Two of these conductors bring 12 A to the front heater of an effusion cell, past a rear heating zone that they should warm as little as possible. Taking the front face of the screw connector as zero, the lead enters its 1.6 mm bore, where 6.5 mm of depth is free and a set screw presses it on the wall. It then runs parallel to the cell's axis through 1.7 mm holes in boron nitride plates, all on one line, the last ending at 187.5 mm. The heater is 0.8 mm tantalum wire, and its first ring starts at 202.5 mm, so the joint between lead and heater must lie between those two. A grounded metal liner runs 1.9 mm from the lead's centreline. The surroundings are ultra-high vacuum and reach 700 °C or more. With two in each cell, 80 are needed a year.

This lead should carry current without acting as a heater. I use 1.5 mm tantalum wire: it has 3.5 times the section of the 0.8 mm heater wire ((1.5/0.8)²), so at the same current and temperature each millimetre gives off 3.5 times less heat. Tantalum also welds directly to the tantalum heater and stands the heat in vacuum.

All its holes lie on one line, so it is straight wire cut to 200 mm. That puts 5.5 mm into the connector, under the set screw, and ends the lead at 194.5 mm, in the open space between the last plate and the first heater ring. It passes the 1.7 mm holes with 0.1 mm a side and can slide as it grows.

The front end is drilled 0.85 mm by 4 mm deep. The heater wire stands in this socket, which lines it up for welding and leaves a wall of 0.3 mm round it.

The part in OpenSCAD (millimetres):

```openscad
// Cold lead. Its rear end is z = 0, which sits 5.5 mm inside the connector's front face.

$fn = 96;

PLAY = 0.1;
LEAD_D = 1.5;
WIRE_D = 0.8;
COLD_LEAD_L = 200;
COLD_SOCKET = 4;
eps = 0.01;

// The length of a 118 degree drill point.
function point(d) = d / 2 / tan(59);

// A drilled hole, down from the origin.
module drilled(d, depth) {
    rotate_extrude()
        polygon([
            [0, eps],
            [0, -depth - point(d)],
            [d / 2, -depth],
            [d / 2, eps]
        ]);
}

difference() {
    cylinder(d = LEAD_D, h = COLD_LEAD_L);
    translate([0, 0, COLD_LEAD_L])
        drilled(WIRE_D + PLAY / 2, COLD_SOCKET);
}
```
